- Needed: 200 a year of the fixed axle on which a toy's rocking arm swings.
- Datum: the axle's line at the post's middle, X to the right, angles as at work.
- Post: 8 mm thick, faces at X = ±4. D-shaped hole 5.2 mm across, its flat 2.1 mm behind the axis. Six pads stand in to a 2.46 mm radius, and 1.96 mm at the flat. Entry is by hand from the right.
- Rocking arm: bore 5.2 mm, from X = -4.2 to -20.3. A tooth in the bore, from X = -18.2 to -16.6, reaches to 1.6 mm from the axis. It points up at work, swings up to 27° rearward, and points forward when the arm is slid on.
- The arm must not come off at work, and must tilt as little as possible.
- Load: 159 N mm at the post's left face, from about 10 N near the free end.

The arm overhangs the post, so the axle must be long to hold it level and stout at its root. I run it 16 mm out from the post at 4.8 mm across, with a flat 2 mm behind the axis. Taken as a 4.4 mm round, it sees 159 / 8.4 = 19 MPa at the post.

It is printed in PLA on that flat, so the bending runs along the layers. The same flat keys it in the post. The shank there is 5 mm across and crushes the six pads by 0.04 mm. A knuckle 7.2 mm across stops it at the right face.

To keep the arm on without a loose clip, I cut a groove 2 mm wide and 2.8 mm across near the free end. The head beyond it is cut flat in front, 1.4 mm from the axis. The arm's tooth passes over that flat when it points forward, and is trapped once it swings up. The groove's neck sees 10 × 3.6 / 2.15, about 17 MPa.

CAD program (CadQuery, mm):

```python
"""Rocker pin. The rocker's axle, with the knuckle that seats on the post. Y is up at work and Z forward, so the flat behind the axis lies below here. The rocker goes on with its tooth forward, and locks as that swings up."""

import math

import cadquery as cq

EDGE = 0.3
POST_SIDE = 8
JOURNAL_R, JOURNAL_FLAT = 2.5, 2
KNUCKLE_R, KNUCKLE_THICK = 3.6, 2
AXLE_R, AXLE_LONG = 2.4, 16
GROOVE_R, GROOVE_WIDE, AXLE_HEAD = 1.4, 2, 1.6  # a bayonet keeps the rocker on
GROOVE_X = -POST_SIDE / 2 - AXLE_LONG + AXLE_HEAD


def d_section(radius, flat, start, end):
    """A circle with a flat below, extruded along X from start to end."""
    half = math.sqrt(radius**2 - flat**2)
    return (
        cq.Workplane("YZ", origin=(start, 0, 0))
        .moveTo(-half, -flat)
        .threePointArc((0, radius), (half, -flat))
        .close()
        .extrude(end - start)
    )


face = POST_SIDE / 2
pin = (
    d_section(KNUCKLE_R, JOURNAL_FLAT, face, face + KNUCKLE_THICK)
    .union(d_section(JOURNAL_R, JOURNAL_FLAT, -face, face))
    .union(d_section(AXLE_R, JOURNAL_FLAT, GROOVE_X + GROOVE_WIDE, -face))
    .union(cq.Workplane("YZ", origin=(GROOVE_X, 0, 0)).circle(GROOVE_R).extrude(GROOVE_WIDE))
    .union(d_section(AXLE_R, JOURNAL_FLAT, GROOVE_X - AXLE_HEAD, GROOVE_X))
    .faces("<X or >X")
    .edges()
    .chamfer(EDGE)
)

# The rocker's tooth passes over this flat.
pin = pin.cut(
    cq.Workplane("XY", origin=(GROOVE_X - AXLE_HEAD, 0, GROOVE_R))
    .box(AXLE_HEAD, 2 * AXLE_R, AXLE_R, centered=(False, True, False))
)

result = pin
```
